A walking desk robot turns its left leg about a vertical drive in the torso. This part hangs on that drive's horn and carries the leg's roll joint. The datum is the vertical axis at the plane where the horn starts, 1 mm under the torso. The horn lies below it: a 13 mm arm, 1.5 mm thick, with a 7 mm hub and an M2.5 screw. The roll axis runs fore and aft, 17 mm lower and 5.7 mm nearer the robot's middle. The leg's housing turns on it, its front face 7.5 mm ahead of the datum. The housing's equal horn lies 20.2 to 21.7 mm behind, and a 5 mm pin, 3.2 mm long in its seat, is pressed in at the front. The housing is 14.5 mm thick, reaches 21.5 mm outward, and rolls 25 degrees outward and 15 inward. A second housing, in one piece with it, runs under the tips of both cheeks, its top 7.25 mm below the roll axis. On one foot the part passes 0.10 N m; drives stall at 0.18 N m and run warm. 200 a year.

The whole leg hangs on one horn, so the screw's web and the bridge matter most. The bridge is 4 mm thick: 1.5 mm for the horn's pocket, a 1.6 mm web that the screw bears on, and a 0.9 mm recess for its head.

That puts its underside 13 mm above the roll axis. At 25 degrees outward the housing's top reaches 13.9 mm at the fork's outer edge and would strike it. A bevel at that angle gives room and leaves 2.7 mm of bridge at the edge.

The fork is 14 mm wide at the bridge, and its cheeks slant inward to 6.2 mm radii round the roll axis. The rear cheek, 4 mm thick, has a horn pocket open at its tip, so the leg slides in before the pin closes the joint. The front cheek is 3.2 mm thick, to suit the pin.

It is printed in ABS on its edge. The layers then follow the U, and the drives' warmth does no harm.

CAD program (build123d, mm):

```python
"""Hip fork left. The origin lies on the roll axis, x points outward, y to the rear and z up. The brief's datum is at (5.7, -1, 17)."""

import functools
import math
from build123d import *

SERVO_L = 23
SERVO_AXIS = 6  # output from the lead's end of the case
EARS_L = 32
SERVO_MID = SERVO_AXIS - SERVO_L / 2
HORN_HUB, HORN_ROOT, HORN_TIP, HORN_REACH, HORN_T = 7, 5.6, 3.8, 13, 1.5
HORN_TOP = 12.2
FIT = 0.15  # a side, where a part is pushed into a print
LEAD_IN = 0.4
SLEEVE_T, SLEEVE_DEPTH = 14.5, 17
SLEEVE_LONG = EARS_L / 2 - SERVO_MID  # from the axis to the far end
EARS_AT = SLEEVE_DEPTH / 2
CHEEK, IDLER_CHEEK, CHEEK_R, CHEEK_EDGE, END_PLAY, FORK_PLAY = 4, 3.2, 6.2, 1, 0.3, 0.5
IDLER_FACE = -EARS_AT - FORK_PLAY
HORN_FACE = HORN_TOP - HORN_T  # from the ears to the face that the horn is let into
DRIVE_FACE = EARS_AT + HORN_FACE
FORK_FROM, FORK_TO = IDLER_FACE - IDLER_CHEEK, DRIVE_FACE + CHEEK
HORN_WEB, HUNG_WEB, HORN_CLEAR, HORN_SINK = 1, 1.6, 2.8, 5.6  # the thicker web where a whole limb hangs on the output
HORN_FIT, HORN_END_PLAY = 0.1, 0.15
PIN_BORE = 5
PIN_SINK = 0.5
LEG_X, HIP_Y = 16, 1
YAW_X, HIP_DROP, HIP_HORN_LEAN = 21.7, 17, 22
HIP_FORK_W, HIP_FORK_KINKS = 14, (6.5, 4)  # inner and outer edge
HIP_ROLL_OUT = 25


def sin(degrees):
    return math.sin(math.radians(degrees))


def cos(degrees):
    return math.cos(math.radians(degrees))


LOW = (Align.CENTER, Align.CENTER, Align.MIN)
HIGH = (Align.CENTER, Align.CENTER, Align.MAX)
Y = Vector(0, 1, 0)
Z = Vector(0, 0, 1)


def ears(centre, out, along):
    """The plane of a servo's ears, from its sleeve's middle: z along the output, x toward the lead or along the horn."""
    return Plane(Vector(centre) + out * EARS_AT, x_dir=along, z_dir=out)


def tangent(point, centre, radius, turn):
    """Where a line from the point touches the circle; turn 1 goes anticlockwise round it."""
    dx, dy = point[0] - centre[0], point[1] - centre[1]
    angle = math.atan2(dy, dx) + turn * math.acos(radius / math.hypot(dx, dy))
    return centre[0] + radius * math.cos(angle), centre[1] + radius * math.sin(angle)


def nearest(shapes, *points):
    return [shapes.sort_by_distance(point)[0] for point in points]


def horn_outline(hub=0.0, flank=0.0, end=0.0):
    """The horn, or with room at its hub, flanks and end its pocket."""
    with BuildSketch() as outline:
        tip = HORN_REACH - HORN_TIP / 2 + end
        Circle(HORN_HUB / 2 + hub)
        Polygon((0, -HORN_ROOT / 2 - flank), (tip, -HORN_TIP / 2 - flank), (tip, HORN_TIP / 2 + flank), (0, HORN_ROOT / 2 + flank), align=None)
        with Locations((tip, 0)):
            Circle(HORN_TIP / 2 + flank)
    return outline.sketch


def horn_web(straddles):
    return HORN_WEB if straddles else HUNG_WEB


@functools.cache
def horn_seat(straddles=True):
    """The horn's pocket and its screw's hole. A fork that straddles the servo has the pocket open to the cheek's tip, and the idler's bore in line."""
    outer = HORN_FACE + CHEEK
    with BuildPart() as room:
        with BuildSketch(Plane.XY.offset(HORN_FACE)):
            add(horn_outline(HORN_FIT, HORN_FIT, HORN_END_PLAY))
            if straddles:  # flared way in for the hub
                mouth = HORN_HUB / 2 + HORN_FIT
                Polygon((0, -mouth), (0, mouth), (-HORN_REACH, mouth + 2 * LEAD_IN), (-HORN_REACH, -mouth - 2 * LEAD_IN), align=None)
        extrude(amount=HORN_T)
        if not straddles:  # a wider first step leads the horn in
            with BuildSketch(Plane.XY.offset(HORN_FACE)):
                add(horn_outline(2 * FIT, 2 * FIT, HORN_END_PLAY))
            extrude(amount=2 * FIT)
        with Locations((0, 0, outer)):
            Cylinder(HORN_CLEAR / 2, CHEEK, align=HIGH)
            Cylinder(HORN_SINK / 2, CHEEK - HORN_T - horn_web(straddles), align=HIGH)
        if straddles:
            with Locations((0, 0, FORK_FROM - EARS_AT)):
                Cylinder(PIN_BORE / 2, IDLER_CHEEK, align=LOW)
                Cone(PIN_BORE / 2 + PIN_SINK, PIN_BORE / 2, PIN_SINK, align=LOW)
                with Locations((0, 0, IDLER_CHEEK)):  # the pin's barb comes out here
                    Cone(PIN_BORE / 2, PIN_BORE / 2 + LEAD_IN, LEAD_IN, align=HIGH)
    return room.part


def fork(right, left, radius, bridge, corner, horn_lean, edge=CHEEK_EDGE):
    """A fork about the y axis, its bridge above, its horn in the cheek at +y. right, left: a cheek's edges, from the bridge's top toward the round tip."""
    top = right[0][1]
    with BuildPart() as body:
        with BuildSketch(Plane.XZ.offset(-FORK_TO)) as cheek:
            with BuildLine():
                ends = tangent(left[-1], (0, 0), radius, 1), tangent(right[-1], (0, 0), radius, -1)
                Polyline(ends[1], *right[::-1], *left, ends[0])
                ThreePointArc(ends[0], (0, -radius), ends[1])
            make_face()
            if kinks := right[1:] + left[1:]:
                fillet(nearest(cheek.vertices(), *kinks), 5)
        extrude(amount=FORK_TO - FORK_FROM, dir=-Y)
        with BuildSketch(Plane.YZ) as yoke:
            under, tip = top - bridge, -2 * radius
            Polygon((FORK_FROM, tip), (IDLER_FACE, tip), (IDLER_FACE, under), (DRIVE_FACE, under), (DRIVE_FACE, tip), (FORK_TO, tip), (FORK_TO, top), (FORK_FROM, top), align=None)
            fillet(nearest(yoke.vertices(), (FORK_FROM, top), (FORK_TO, top)), corner)
            fillet(nearest(yoke.vertices(), (IDLER_FACE, under), (DRIVE_FACE, under)), 1)
        extrude(amount=2 * SLEEVE_T, both=True, mode=Mode.INTERSECT)
        outside = [f for f in body.faces() if f.geom_type == GeomType.PLANE and abs(abs(f.center().Y - (FORK_FROM + FORK_TO) / 2) - (FORK_TO - FORK_FROM) / 2) < 1e-4]
        fillet([e for f in outside for e in f.edges() if abs(e.center().Z - (top - corner)) > 1e-4], edge)
        with Locations(ears((0, 0, 0), Y, leaning(horn_lean))):
            add(horn_seat(), mode=Mode.SUBTRACT)
    return body.part


def leaning(degrees):
    """Upward, leaning toward +x."""
    return Vector(sin(degrees), 0, cos(degrees))


HIP_MOUNT = Plane((YAW_X - LEG_X, -HIP_Y, HIP_DROP + HORN_FACE), x_dir=Y, z_dir=-Z)


@functools.cache
def make_hip_fork_left():
    inner, outer = (YAW_X - LEG_X + s * HIP_FORK_W / 2 for s in (-1, 1))
    with BuildPart() as part:
        add(fork([(outer, HIP_DROP), (outer, HIP_DROP - HIP_FORK_KINKS[1])], [(inner, HIP_DROP), (inner, HIP_DROP - HIP_FORK_KINKS[0])], CHEEK_R, CHEEK, CHEEK_EDGE + 0.2, HIP_HORN_LEAN))
        with Locations(HIP_MOUNT):
            add(horn_seat(False), mode=Mode.SUBTRACT)
        with Locations(Location((0, (IDLER_FACE + DRIVE_FACE) / 2, 0), (0, -HIP_ROLL_OUT, 0))):  # bevel under the bridge, for the hip block's swing
            Box(2 * SLEEVE_LONG, DRIVE_FACE - IDLER_FACE, SLEEVE_T + 2 * END_PLAY, mode=Mode.SUBTRACT)
    return part.part


result = make_hip_fork_left()
```
